- Job: one piece in the lowest course of a furnace's inner wall lets the cooling air through, and still carries the wall above.
- Datum: the furnace's axis, and the board under the course.
- Course: twelve equal pieces make the ring, with 2 mm mortar joints. The next course starts at 184 mm, and one of its upright joints falls over the middle of the air's way.
- Hot side: duct bricks with flat backs, 653 mm from the axis. Their duct is open from 79 to 154 mm up.
- Cool side: a second layer of brick from radius 772 mm.
- Air: 900 m³/h from a square tube, 100 mm outside and 94 mm inside, centred on this piece and 129 mm up.
- Load: 1.3 m of lining above, at most 0.013 MPa.
- Heat: heaters at 750 °C begin above this course.
- Number: 25 a year.

The tube reaches from 79 to 179 mm up, and the brick can be only 182 mm high. A closed window would leave a bridge of 3 mm, which would break. So the passage is a slot that runs out through the top, and the next course closes most of it.

It doesn't close the slot's inner end. That course is turned by half a brick, so its flat hot faces meet 655 / cos 15° = 678 mm from the axis. In front of them a slot cut right through to the hot face would stay open above, 23 mm deep in the middle and 10 mm at the sides. Through these 16 cm² cooling air would blow straight up at the heaters, past the duct. So a bridge spans the slot there, from the hot face 30 mm back and from 154 mm up to the top. Even in the middle it reaches 7 mm under the next course. The duct is shut at that height anyway. The bridge is 28 mm high, and the next course bears on at most 20 mm of its depth: 0.013 × 20 × 100² / 8 = 325 N·mm on 30 × 28² / 6 = 3920 mm³ gives 0.08 MPa, about a tenth of what light firebrick takes in bending. 

The slot is 100 mm wide, 3 mm beyond the tube's bore on each side, so its sides don't stand in the air. The speed is 0.25 m³/s / (0.100 × 0.103 m²) = 24 m/s in the slot, and 0.25 m³/s / (0.100 × 0.075 m²) = 33 m/s at its inner end, where the duct is open for only 75 mm. Light firebrick stands that better than soft fibre would.

The legs beside the slot are at least 124 mm wide. Each brick above overhangs the slot by only 50 mm and rests on a leg. The pressure on the legs rises to 0.013 × 349 / 249 = 0.018 MPa, very little for brick.

Cut from a slab, the brick has a flat hot face, 655 mm from the axis, and a back curved to radius 770 mm.

The part in CadQuery (millimetres):

```python
"""Inlet brick."""

import math

import cadquery as cq

T8 = 7.94
BASE_H = 100
SHELL_D = 2000
SHELL_R = SHELL_D / 2
SHELL_Z = BASE_H + T8
INLET_Z = 287
INLET_SIDE = 100
MORTAR, BRICKS = 2, 12
BRICK_ANGLE = 360 / BRICKS
HOT_FACE_R = 655
WALL_R = 770
BOARD_T = 50
COURSE_H = 184
BRICK_H, LINING_Z = COURSE_H - MORTAR, SHELL_Z + BOARD_T

AIR_FLOOR = INLET_Z - INLET_SIDE / 2 - LINING_Z
AIR_RING_H = 75  # the duct's opening
INLET_BRIDGE = 30  # from the hot face back


def wall_block():
    """A block of a ring about +x, less its mortar joints; its hot face is plane."""
    half = math.radians(BRICK_ANGLE / 2)
    hot_y = HOT_FACE_R * math.tan(half) - MORTAR / 2 / math.cos(half)
    outer_angle = half - math.asin(MORTAR / 2 / WALL_R)
    outer_x = WALL_R * math.cos(outer_angle)
    outer_y = WALL_R * math.sin(outer_angle)
    return (
        cq.Workplane("XY")
        .moveTo(HOT_FACE_R, -hot_y)
        .lineTo(outer_x, -outer_y)
        .threePointArc((WALL_R, 0), (outer_x, outer_y))
        .lineTo(HOT_FACE_R, hot_y)
        .close()
        .extrude(BRICK_H)
    )


block = wall_block()
inlet = cq.Workplane("XY", origin=(0, 0, AIR_FLOOR)).box(
    SHELL_R, INLET_SIDE, COURSE_H, centered=(False, True, False)
)

# A bridge stays over the slot's inner end, where the next course's hot faces lie up to 23 further back
bridge = cq.Workplane("XY", origin=(0, 0, AIR_FLOOR + AIR_RING_H)).box(
    HOT_FACE_R + INLET_BRIDGE, INLET_SIDE, COURSE_H, centered=(False, True, False)
)

result = block.cut(inlet.cut(bridge))
```
